- Diagonal that stops one bay of a welded truss from leaning.
- The bay is 700 mm long between the facing sides of two uprights and 320 mm high between the top and bottom tubes. All of these are 40 mm square.
- The brace runs from low on one upright to high on the other, in the middle of their faces.
- Load: about 2.9 kN along its length when a person climbs on the figure's tail. It is a push in some bays and a pull in others, and one part must serve both.
- Inside a hide, damp, painted with the frame.
- Yearly need: 48.

Because the load can be a push, buckling decides the section. Over about 754 mm a solid 10 mm rod gives way at 1.8 kN, which is too little. A 20 x 20 x 1.5 tube has a second moment of about 5,800 mm⁴. As a pinned strut Euler's formula gives it 21 kN, but that is 200 MPa, too near the yield of 235 MPa for the formula to hold. Johnson's formula gives about 17.5 kN, still six times the load. Its direct stress is only 2,900 / 105 = 28 MPa, so mild steel S235 is ample.

I end the centre line 20 mm short of the top and bottom tubes. That leaves about 9 mm between brace and tube, so a torch can reach round the end. The rise is then 280 mm over 700 mm, a slope of 21.8°. Both ends are sawn at that angle, parallel to each other, and lie flat on the uprights. A square tube needs no coping, and the same piece fits either way round.

The part in CadQuery (millimetres):

```python
"""Brace."""

import math
import cadquery as cq

TUBE = 40
BRACE_TUBE, WALL = 20, 1.5
TRUSS_Z = (580, 940)
FRAME_X = (1940, 2680, 3420)
FLOOR_Z, ROOF_Z = TRUSS_Z[0] + TUBE / 2, TRUSS_Z[1] - TUBE / 2  # the truss's inner faces
BAY, BRACE_RISE = FRAME_X[1] - FRAME_X[0] - TUBE, ROOF_Z - FLOOR_Z - 2 * BRACE_TUBE
BRACE_SLOPE = math.degrees(math.atan2(BRACE_RISE, BAY))
LENGTH = math.hypot(BAY, BRACE_RISE)


def bar(width, radius):
    return (
        cq.Workplane("XY", origin=(0, 0, -BRACE_TUBE))
        .rect(width, width)
        .extrude(LENGTH + 2 * BRACE_TUBE)
        .edges("|Z")
        .fillet(radius)
    )


stock = bar(BRACE_TUBE, 2 * WALL).cut(bar(BRACE_TUBE - 2 * WALL, WALL))

# side view between the mitres of both ends
drop = BRACE_TUBE * math.tan(math.radians(BRACE_SLOPE))
mitred = (
    cq.Workplane("XZ")
    .polyline([
        (-BRACE_TUBE, drop),
        (BRACE_TUBE, -drop),
        (BRACE_TUBE, LENGTH - drop),
        (-BRACE_TUBE, LENGTH + drop),
    ])
    .close()
    .extrude(BRACE_TUBE, both=True)
)

result = stock.intersect(mitred)
```
